Six punch tubes of a revolving hand punch need a common core, 100,000 a year.

Datum is the turret's axis. The core sits between two cheeks 13.4 mm apart and carries the tubes on a 15.95 mm axle. The tubes point outward every 60°, and the seat under each 8 mm collar is 13 mm from the axis. Each shank has a knurled band of 6.01 mm for its first 3 mm, then runs on at 5.9 mm through the axle's wall.

A spring nose, 2 mm in radius and 3.8 mm wide, presses on one end face with 9 to 20 N, at 12.2 mm from the axis and midway between two tubes. It should drop 0.7 mm into each of six positions, hold them without play and lift out when the fingers turn the turret either way.

A hard squeeze drives one tube inward with 1200 N. Indoor use, lightly oiled.

Flats, bore and detents repeated six times would be slow to mill, but all of them lie along one pressing direction. So the hub is pressed and sintered steel, blackened. It is 13 mm wide, with 0.4 mm of play between the cheeks, and 29 mm across its rounded corners.

Six flats stand 26 mm apart. Each gives a collar about 22 mm² around its seat: 1200 / 22 = 55 MPa, modest for sintered steel. The seats are cross holes, which the press cannot form, so they are drilled and reamed to 6 mm. The knurl then grips lightly without splitting the hub. The 16 mm bore slips over the axle.

Between the flats, one face has radial V grooves with 35° flanks, about 0.9 mm deep. Their 1 mm root radius is smaller than the nose's 2 mm. The nose therefore rests on both flanks, 0.7 mm down, and never on the bottom. Equal flanks let the turret turn either way.

The model, in OpenSCAD:

```openscad
// Hub.

$fn = 96;

TUBE_SIZES = [2, 2.5, 3, 3.5, 4, 4.5];  // the holes that they cut, clockwise in order of size
INDEX = 360 / len(TUBE_SIZES);
AXLE_BORE = 14;
HUB_D = 29;
HUB_FLATS = 26;
HUB_W = 13;
HUB_BORE = 16;
GROOVE_FLANK = 35;
GROOVE_R = 1;
NOSE_DEPTH = 0.7;  // the detent's nose lies so deep in a V groove
SHANK_D = 6;
SHANK_L = (HUB_FLATS - AXLE_BORE) / 2;  // the shanks pass through hub and axle, and key them together
DETENT_R = 12.2;
LEAF_T = 0.8;
LEAF_BEND_R = 1.2;
NOSE_R = LEAF_BEND_R + LEAF_T;
eps = 0.01;

// V with a round root, open at y = 0
module groove_profile() {
    root = NOSE_DEPTH + NOSE_R / cos(GROOVE_FLANK) - NOSE_R;
    centre = GROOVE_R / cos(GROOVE_FLANK) - root;
    half_w = (root + eps) / tan(GROOVE_FLANK);
    steps = 16;
    polygon(concat(
        [[-half_w, eps]],
        [for (i = [0 : steps])
            let (a = GROOVE_FLANK * (2 * i / steps - 1))
            [GROOVE_R * sin(a), centre - GROOVE_R * cos(a)]],
        [[half_w, eps]]
    ));
}

module groove() {
    translate([DETENT_R, 0, HUB_W / 2])
        rotate([90, 0, 90])
            linear_extrude(HUB_D - HUB_BORE, center = true)
                groove_profile();
}

module hub_compact() {
    // A flat for each tube, and between each two a groove for the leaf's nose
    corner_r = HUB_FLATS / 2 / cos(INDEX / 2);
    difference() {
        linear_extrude(HUB_W, center = true)
            intersection() {
                rotate(INDEX / 2)
                    circle(r = corner_r, $fn = len(TUBE_SIZES));
                circle(d = HUB_D);
            }
        for (i = [0 : len(TUBE_SIZES) - 1])
            rotate((i + 0.5) * INDEX)
                groove();
    }
}

module shank() {
    translate([HUB_FLATS / 2 - SHANK_L, 0, 0])
        rotate([90, 0, 90])
            cylinder(d = SHANK_D, h = SHANK_L + eps);
}

module hub() {
    difference() {
        hub_compact();
        cylinder(d = HUB_BORE, h = 2 * HUB_W, center = true);
        for (i = [0 : len(TUBE_SIZES) - 1])
            rotate(i * INDEX)
                shank();
    }
}

hub();
```
